- Inside a robot's right forearm, a thin cover on the side facing the body must be held to a 3 mm spar. The four screws that hold it also hold the opposite cover.
- Datum: elbow axis; x to the fingertip, y to the arm's back, z toward the body from the cover's seam; mm.
- Spar: face at z 9, screw holes at (78, 29), (78, −11), (278, 20) and (278, −2).
- Screws: M3 × 10, heads 5.5 across and 3 high, put in through 6.5 holes in the cover. They must fill 4 mm inserts right behind the spar.
- Cover: wall 2.2, rounded, crown at y 9. Outside height 21 at x 58, 19 at x 125, 17 at x 240, 16 at x 295; about 90 wide near the elbow, 58 near the tip.
- The heads must not stand out of the skin.
- Yearly: 24.

The screw's length settles the floor under its head. Of 10 mm, the spar takes 3 and the insert 4, so the floor may be 3 mm at most. I make it 2 mm: the screw then reaches 5 mm past the spar and fills the insert. The heads end at z 14, below the skin even near the tip.

Above each floor a 6.5 mm well lets head and key through, inside an 11 mm post with 2.25 mm of wall. The holes in the floors are 3.8 mm. Printed holes close a little, and these lie 200 mm apart and must meet both spar and inserts.

Two 3 mm ribs join the posts lengthwise and follow the cover's inside, with 0.1 mm for adhesive. Flat webs, 9 wide and 2 thick, tie them across.

It is printed in PETG on the face that meets the spar, so that face comes out flat and the curved side needs no tool.

The part in CadQuery (millimetres):

```python
"""Right forearm inner core."""

import math
import cadquery as cq


def sin(a):
    return math.sin(math.radians(a))


def cos(a):
    return math.cos(math.radians(a))


FAR_PRINTED = 3.8
GLUE = 0.1
FOREARM = dict(rows=[(-28, -28, 42, 3, 18), (4, -30, 55, 4, 21), (58, -35, 56, 9, 21), (125, -34, 53, 9, 19), (185, -29, 48, 9, 18), (240, -24, 43, 9, 17), (295, -20, 38, 9, 16)], ends=(21, 30), full=2.3)
COVER_WALL = 2.2
TIP_FLAT = 2
FORE_POSTS = ((78, 9, 20), (278, 9, 11))
SCREW_WELL = 6.5
CORE_POST = 11
CORE_RIB = 3
CORE_WEB = 2
FORE_SPAR_Z = -9
SECTIONS = 12  # steps of the loft from one row to the next


def slopes(points, steps=None):
    """Tangents of the smooth curve through points: an open one with the given steps between them, or a closed one with even steps."""
    n, out = len(points), []
    for values in zip(*points):
        d = [0.0] * n
        for _ in range(22):
            for k in range(n):
                if steps:
                    near = [(i, 1 / steps[min(i, k)]) for i in (k - 1, k + 1) if 0 <= i < n]
                    d[k] = sum(w * (3 * w * (values[i] - values[k]) * (i - k) - d[i]) for i, w in near) / (2 * sum(w for _, w in near))
                else:
                    d[k] = (3 * (values[(k + 1) % n] - values[k - 1]) - d[k - 1] - d[(k + 1) % n]) / 4
        out.append(d)
    return list(zip(*out))


def meridians(rings):
    """For each place round the rings, the control points of the smooth line that runs through all of them."""
    steps = [sum(map(math.dist, a, b)) / len(a) for a, b in zip(rings, rings[1:])]
    lines = []
    for nodes in zip(*rings):
        p, d = [cq.Vector(*v) for v in nodes], [cq.Vector(*v) for v in slopes(nodes, steps)]
        lines.append([p[0]] + [v for k, h in enumerate(steps) for v in (p[k] + d[k] * (h / 3), p[k + 1] - d[k + 1] * (h / 3), p[k + 1])])
    return lines


def rounding(a, corner, b):
    """The control points that carry a meridian from a round a corner to b."""
    return [a + (corner - a) * 0.6, b + (corner - b) * 0.6, b]


def around(lines, row):
    return [cq.Vector(*v) for v in slopes([line[row].toTuple() for line in lines])]


def inset(lines, wall):
    """The meridians of the surface that lies one wall further in."""
    last, out = len(lines[0]) - 1, [list(line) for line in lines]
    for row in range(0, last + 1, 3):
        for line, new, across in zip(lines, out, around(lines, row)):
            new[row] = line[row] - across.cross(line[min(row + 1, last)] - line[max(row - 1, 0)]).normalized() * wall
    for line, new in zip(lines, out):
        for row in range(0, last, 3):
            a, b = new[row] - line[row], new[row + 3] - line[row + 3]
            mitre = (a + b) * (1 / (1 + a.dot(b) / wall ** 2))
            new[row + 1], new[row + 2], _ = (p + shift for p, shift in zip(line[row + 1:], rounding(a, mitre, b)))
    return out


def net(lines):
    """The control points of the surface through the meridians, ring by ring."""
    n, rings = len(lines), []
    for row in range(len(lines[0])):
        d = around(lines, row)
        rings.append([v for j in range(n) for v in (lines[j][row], lines[j][row] + d[j] * (1 / 3), lines[(j + 1) % n][row] - d[(j + 1) % n] * (1 / 3))] + [lines[0][row]])
    return rings


def section(rings, t):
    """The closed curve at t, from 0 to 1, between the first and the last of four rings of control points."""
    s = 1 - t
    ring = [a * s ** 3 + b * (3 * s * s * t) + c * (3 * s * t * t) + d * t ** 3 for a, b, c, d in zip(*rings)]
    return cq.Wire.assembleEdges([cq.Edge.makeBezier(ring[j:j + 4]) for j in range(0, len(ring) - 1, 3)])


def pod_lines(rows, ends, full):
    """The meridians of a rounded body along X whose widest line lies at Z = 0. rows: (x, y from, y to, y of the crown, height)."""
    def dome(row, next_row, depth):
        middle, reach = (row[1] + row[2]) / 2, depth / abs(next_row[0] - row[0])
        for angle in (24, 47, 68, 86):
            t, f = sin(angle) ** 0.93, cos(angle) ** 0.93
            ahead = [v - (n - v) * reach * t * 0.7 for v, n in zip(row, next_row)]
            yield row[0] + math.copysign(depth * t, row[0] - next_row[0]), *(middle + (v - middle) * f for v in ahead[1:4]), math.hypot(ahead[4] * max(f, 0.08), TIP_FLAT)

    rings = []
    for x, low, high, mid, top in [*dome(rows[0], rows[1], ends[0])][::-1] + [*rows, *dome(rows[-1], rows[-2], ends[1])]:
        back, front = ([(x, mid + (edge - mid) * cos(a) ** (2 / full), top * sin(a) ** (2 / full)) for a in (0, 20, 45, 70)] for edge in (high, low))
        arch = [*back, (x, mid, top), *front[::-1]]
        rings.append(arch + [(x, y, -z) for x, y, z in arch[-2:0:-1]])
    return meridians(rings)


def roof(sizes, wall):
    """The upper skin of the body, one wall further in, over the rows from x = 58 to x = 295."""
    rings = net(inset(pod_lines(**sizes), wall))[18:31]
    faces = []
    for i in range(0, len(rings) - 1, 3):
        stretch = cq.Solid.makeLoft([section(rings[i:i + 4], k / SECTIONS) for k in range(SECTIONS + 1)])
        faces += [face for face in stretch.Faces() if face.Center().z > 1]
    return cq.Shell.makeShell(faces)


def post_spots(posts):
    return [(x, middle + side * spacing) for side in (1, -1) for x, middle, spacing in posts]


def bar(a, b, width, base, height):
    """A round-ended bar that stands on base, with its ends centred on a and b."""
    return (
        cq.Workplane("XY", origin=((a[0] + b[0]) / 2, (a[1] + b[1]) / 2, base))
        .slot2D(math.dist(a, b) + width, width, math.degrees(math.atan2(b[1] - a[1], b[0] - a[0])))
        .extrude(height)
    )


def core(sizes, spots, base, floor, web=CORE_WEB, hole=FAR_PRINTED):
    """Posts and ribs that are bonded into a cover and stand on the spar at base. Screws pass through the floor."""
    part = cq.Workplane("XY", origin=(0, 0, base)).pushPoints(spots).circle(CORE_POST / 2).extrude(150)
    for a, b in (spots[:2], spots[2:]):
        part = part.union(bar(a, b, CORE_RIB, base, 150))
    for a, b in (spots[::2], spots[1::2]):
        part = part.union(bar(a, b, CORE_POST - 2, base, web))

    # keep what lies under the cover
    pieces = part.val().split(roof(sizes, COVER_WALL + GLUE))
    part = cq.Workplane(obj=min(pieces.Solids(), key=lambda s: s.Center().z))

    holes = cq.Workplane("XY", origin=(0, 0, base)).pushPoints(spots).circle(hole / 2).extrude(floor)
    wells = cq.Workplane("XY", origin=(0, 0, base + floor)).pushPoints(spots).circle(SCREW_WELL / 2).extrude(150)
    return part.cut(holes).cut(wells)


FORE_FLOOR = 2

result = core(FOREARM, post_spots(FORE_POSTS), -FORE_SPAR_Z, FORE_FLOOR)
```
